Each corner of a finger-spun display quadcopter has a dummy motor that carries a propeller. Datum: the frame's top face on the rotor axis.

- Below: an eight-sided pad, 12.6 x 12 mm, with a spigot 4 mm across and 1.2 mm high.
- A fixed shaft, 1.75 mm across, stands on the spigot and must be upright within 1°.
- Above: the propeller's hub turns with its underside at 8.2 mm. That face is flat, 8.1 mm across, with a bore opening of 2.6 mm.
- When a blade is pushed, the hub's bore binds on the shaft at 7° of tilt. The hub must find support before that.
- A 2 N knock on a blade can pull the shaft with 8.4 N.
- 200 a year, by a 3D-printing workshop with hand tools.

There is nothing to drive, so this is one solid PLA body, 10.4 mm across and 8 mm high, printed upright. It leaves at least 0.8 mm of pad all round.

The shaft's bore is drilled to 1.8 mm after printing. Over about 5.4 mm of length, 0.05 mm of play lets the shaft lean 0.5°. Glue on some 30 mm² of bore holds 8.4 N at 0.3 MPa.

The recess for the spigot is 4.3 mm across, and its roof slopes at 45° up to the bore, so it needs no support.

On top, a boss 3.6 mm across and 0.2 mm high carries the hub on a small ring, which keeps friction low. A tipped hub lands on the motor's top when 0.2 mm is used up over 2.25 mm, at 5°, before the bore binds.

The part in build123d (millimetres):

```python
"""Motor. A solid dummy that holds its shaft, with a low boss for the propeller to turn on."""

from build123d import *

GLUE_PLAY = 0.3  # across a printed socket
SNUG_PLAY = 0.05  # across a drilled bore that holds a length of filament upright
LEAD_IN = 0.3  # chamfer on pins, sockets and bed edges
SPIGOT_D, SPIGOT_H = 4, 1.2  # centres a motor, and its shaft stands on it
MOTOR_D, MOTOR_H, MOTOR_RIM = 10.4, 8, 0.6
BOSS_D, BOSS_H = 3.6, 0.2  # a hub turns on it; pressed on a blade, it tips onto the motor before its bore binds
SHAFT_D = 1.75  # standard printer filament
MOTOR_BORE = SHAFT_D + SNUG_PLAY

socket_r, bore_r = (SPIGOT_D + GLUE_PLAY) / 2, MOTOR_BORE / 2
with BuildPart() as motor:
    # The roof of the spigot's socket slopes at 45 degrees, to be printed without support
    with BuildSketch(Plane.XZ) as half:
        Polygon(
            (socket_r, 0), (MOTOR_D / 2, 0), (MOTOR_D / 2, MOTOR_H), (BOSS_D / 2, MOTOR_H),
            (BOSS_D / 2, MOTOR_H + BOSS_H), (bore_r, MOTOR_H + BOSS_H),
            (bore_r, SPIGOT_H + socket_r - bore_r), (socket_r, SPIGOT_H),
            align=None,
        )
        chamfer(half.vertices().group_by(Axis.Y)[0], LEAD_IN)
        chamfer(half.vertices().group_by(Axis.Y)[-1].sort_by(Axis.X)[0], LEAD_IN)
        fillet(half.vertices().group_by(Axis.X)[-1].sort_by(Axis.Y)[-1], MOTOR_RIM)
    revolve(axis=Axis.Z)

result = motor.part
```
